Please design the piston for a 13 mm cylinder bore, hard anodised, with 15 mm of stroke and air at 3 to 7 bar on either side. Quantity: 1,000 a year.

Datum: the rod side, with depth measured to the rear, in mm.

- The rod's 5.95 shoulder bears on the datum face. Its stub, 3.48 in diameter, reaches 4.1 deep and is then headed over to 5 in diameter and 0.7 high.
- A ring magnet, 9 outside, 6 inside and 2 long, surrounds that head and must end up at the rear.
- It carries an O-ring 10 × 1.5 and a split PTFE guide ring, 1 thick and 2.5 wide.
- The cylinder's floor comes within 6.7 of the datum.

The rod is loaded off centre, so the guide ring takes up to 78 N sideways. Its partner is in the cylinder head, on the rod side, and wider spacing lowers this load.

Side load decides the order of the rings: the guide ring goes to the rear, as far as possible from its partner, and the seal to the rod side.

The piston is turned from 6061-T6, with stub hole and both grooves cut in one chucking so that they run true. Its lands are 12.7 mm in diameter, 0.15 mm clear of the bore all round, so only the rings touch it. The guide ring has 0.08 mm of play before the bore is anodised. The seal groove, 10.3 mm at its root, squeezes the cord by a tenth.

A 9.1 mm pocket, 2.1 mm deep, takes the magnet and leaves a hub of 4.1 mm for the stub. Between pocket and guide groove 0.9 mm of metal remains.

The total length is 6.2 mm, which stops 0.5 mm short of the cylinder's floor.

The model, in build123d:

```python
"""Piston. z = 0 is its rod side"""

from build123d import *

LEAD = 0.3  # lead-in on small bores and shaft ends
BORE = 13
GUIDE_RING = 1
GUIDE_GROOVE_WIDTH, RING_GROOVE_WIDTH, LAND, LAND_BREAK = 2.6, 1.8, 0.6, 0.2
LAND_PLAY = 0.3  # no metal rubs on bore or rod
GLAND = 1.35  # squeezes the cord of a sliding seal by a tenth
PISTON_PLAY = 0.08
MAGNET = 9
MAGNET_LENGTH = 2
MAGNET_PLAY = 0.1
STUB = 3.5
RING_Z = LAND + RING_GROOVE_WIDTH / 2  # from the face that piston and head turn to each other
GUIDE_RING_Z = 2 * LAND + RING_GROOVE_WIDTH + GUIDE_GROOVE_WIDTH / 2
PISTON_LENGTH = HEAD_LENGTH = 3 * LAND + RING_GROOVE_WIDTH + GUIDE_GROOVE_WIDTH
PISTON_GROOVE, PISTON_GUIDE_GROOVE = BORE - 2 * GLAND, BORE - PISTON_PLAY - 2 * GUIDE_RING
HUB_LENGTH = PISTON_LENGTH - MAGNET_LENGTH - MAGNET_PLAY
DOWN = (Align.CENTER, Align.CENTER, Align.MAX)

with BuildPart() as piston:
    Cylinder((BORE - LAND_PLAY) / 2, PISTON_LENGTH, align=DOWN)
    chamfer(piston.edges().filter_by(GeomType.CIRCLE), LAND_BREAK)
    CounterSinkHole(STUB / 2, STUB / 2 + LEAD, counter_sink_angle=90)
    with Locations((0, 0, -HUB_LENGTH)):
        Cylinder((MAGNET + MAGNET_PLAY) / 2, PISTON_LENGTH, align=DOWN, mode=Mode.SUBTRACT)
    with BuildSketch(Plane.XZ):
        for root, width, z in ((PISTON_GROOVE, RING_GROOVE_WIDTH, RING_Z), (PISTON_GUIDE_GROOVE, GUIDE_GROOVE_WIDTH, GUIDE_RING_Z)):
            with Locations((root / 2, -z)):
                Rectangle(BORE / 2, width, align=(Align.MIN, Align.CENTER))
    revolve(axis=Axis.Z, mode=Mode.SUBTRACT)

result = piston.part
```
